The fixed middle of a micrometer head: it guides the spindle and drives it by thread. Positions are behind the front face of the lug that holds it.
- Lug: Ø9.5 bore, 0 to 6.5 mm. An M3 screw with a 60 degree point, tangent to the bore at 3.25 mm, must lock the stem against 20 N rearward and 0.22 N m.
- Scale sleeve: Ø9 bore, 6.5 to 23 mm, bonded on.
- Spindle: Ø4.993 shank, then a 5.5 × 0.5 thread whose front end moves between 12.9 and 26.4 mm. It enters from behind.
- Side load: 5 N at the spindle's tip, up to 22 mm ahead of the lug.
- Thread play must be adjustable by an M8 × 0.5 ring whose inner cone slopes 10 degrees to the axis, at 24.2 to 31.7 mm.
- The thimble (Ø10.7 bore) must stop against the rear end at 32.2 mm.
- 500 a year.

Guide and nut must share one axis, so they are one piece of free-cutting steel, bored and tapped in one chucking. The guide is then honed to its spindle.

The front end stands 3.5 mm out of the lug. That lengthens the Ø5 guide to 14.7 mm and shortens the spindle's overhang. The nut thread is 21 mm deep, which leaves room ahead of the spindle's thread when it is fully forward.

Two crossed slits, 0.5 mm wide and 13 mm long, part the nut into four fingers. The ring's cone presses them inward. A groove down to 7.3 mm ahead of the M8 thread makes them easier to bend.

The sleeve's seat is 8.97 mm across and 12 mm long, ahead of the fingers. For the lock screw a flat 2 mm long is sunk 0.35 mm; its front wall bears on the screw's point and takes the rearward push.

The part in FreeCAD (millimetres):

```python
"""Stem. The solid's x runs rearward from its own front end, 3.5 mm ahead of the lug's front face."""

import math

import FreeCAD as App
import Part
from FreeCAD import Vector

REARWARD, FORWARD = Vector(1, 0, 0), Vector(-1, 0, 0)
head_y = 26.3
lug_len = 6.5
spindle_thread = 5.5
ring_thread = 8
relief_depth = 0.35
edge = 0.2  # broken edges
reading = 8
overtravel = 0.5  # a turn past zero before the thimble bottoms
stem_d, stem_nose, stem_chamfer = 9.5, 3.5, 0.4  # standard 9.5 h6 micrometer stem, in a honed bore
stem_play = 0.008
sleeve_play = 0.03
sleeve_zero = 2.2
sleeve_bore = 9
barrel_len = 12
thimble_depth = 24
spindle_d = 5
nut_depth, nut_csk, nut_tip_d, nut_cone_len, nut_cone_angle = 21, 5.7, 6.6, 2, 10
slit_w, slit_len, ring_travel = 0.5, 13, 0.8  # the wear ring closes the nut's four fingers on the spindle
ring_len = 7.5
ring_thread_len = 4
ring_setback = 0.5
thimble_x = lug_len + sleeve_zero + reading
nut_end_x = thimble_x + thimble_depth - reading - overtravel
ring_x = nut_end_x - ring_setback - ring_len
stem_len = stem_nose + nut_end_x
barrel_from = stem_nose + lug_len
barrel_to = barrel_from + barrel_len
ring_thread_from = stem_nose + ring_x - ring_travel
ring_thread_to = ring_thread_from + ring_thread_len
clamp_at = (lug_len / 2, head_y - stem_d / 2)
flat_r, flat_w, flat_shift = 4.4, 2, 0.1
flat_x = stem_nose + clamp_at[0] + flat_shift


def nut_cone_d(back):
    """Diameter of the nut's cone so far from its end."""
    return nut_tip_d + 2 * back * math.tan(math.radians(nut_cone_angle))


groove_d = ring_thread - 2 * relief_depth
stem_outline = [
    (0, stem_d - stem_play - 2 * stem_chamfer), (stem_chamfer, stem_d - stem_play), (barrel_from, stem_d - stem_play),
    (barrel_from, sleeve_bore - sleeve_play), (barrel_to - 2 * edge, sleeve_bore - sleeve_play), (barrel_to, sleeve_bore - edge),
    (barrel_to, groove_d), (ring_thread_from, groove_d), (ring_thread_from, ring_thread),
    (ring_thread_to - relief_depth, ring_thread), (ring_thread_to, nut_cone_d(nut_cone_len)),
    (stem_len - nut_cone_len, nut_cone_d(nut_cone_len)), (stem_len, nut_tip_d)]


def turn(outline):
    """Revolves an outline about the x axis."""
    points = [Vector(outline[0][0], 0, 0)]
    points += [Vector(x, d / 2, 0) for x, d in outline]
    points += [Vector(outline[-1][0], 0, 0), points[0]]
    return Part.Face(Part.makePolygon(points)).revolve(Vector(0, 0, 0), Vector(1, 0, 0), 360)


def countersink(at, way, d):
    """A 90 degree cone, d across at its mouth."""
    return Part.makeCone(d / 2, 0, d / 2, at, way)


stem_end = Vector(stem_len, 0, 0)

stem = turn(stem_outline)
stem = stem.cut(Part.makeCylinder(spindle_d / 2, stem_len, Vector(0, 0, 0), REARWARD))  # guides the spindle, and is the core of the nut
stem = stem.cut(Part.makeCylinder(spindle_thread / 2, nut_depth, stem_end, FORWARD))
stem = stem.cut(countersink(stem_end, FORWARD, nut_csk))
stem = stem.cut(Part.makeBox(2 * slit_len, stem_d, slit_w, Vector(stem_len - slit_len, -stem_d / 2, -slit_w / 2)))
stem = stem.cut(Part.makeBox(2 * slit_len, slit_w, stem_d, Vector(stem_len - slit_len, -slit_w / 2, -stem_d / 2)))
stem = stem.cut(Part.makeBox(flat_w, stem_d, stem_d, Vector(flat_x - flat_w / 2, -stem_d / 2, flat_r)))

result = stem.removeSplitter()
Part.show(result)
```
